Cooling air rises through a heat sink in a duct, and some of it would slip past behind the fins' tips. This part blocks that gap, which is 8 mm deep between the tips and a flat steel wall. The 103 fins are 1.2 mm thick at 3.5 mm pitch, so the block is 358 mm wide, and they run 300 mm along the flow. The pressure across the gap is at most 490 Pa, the air is dusty, and the tips stay below 105 °C. The sink is pushed toward the wall last; 2,000 a year are needed.

The tips are a row of thin edges, and their distance from the wall varies with the sheet metal. A soft strip evens that out. I choose closed-cell EPDM foam, good for 120 °C, with adhesive on the wall side.

The strip is 12 mm thick and is squeezed to 8 mm, by a third. It therefore still touches if the gap grows by a millimetre or two. It is 20 mm wide along the flow, a small part of the fins' 300 mm, so nearly all of the tips stay free. The air pushes on it with only 490 Pa x 0.008 x 0.358 m = 1.4 N, which the adhesive holds easily.

The length is 358 mm, the width of the fin block. The section is that of a plain strip, so the only work is to saw it to length.

The part in OpenSCAD (millimetres):

```openscad
// Fin seal.

$fn = 96;

FIN_L = 300;
SINK_WINDOW = [360, FIN_L + 4];
FIN_SEAL_W = 20;
FIN_SEAL_T = 12;
FIN_SEAL_L = SINK_WINDOW[0] - 2;

linear_extrude(FIN_SEAL_L)
    square([FIN_SEAL_W, FIN_SEAL_T], center = true);
```
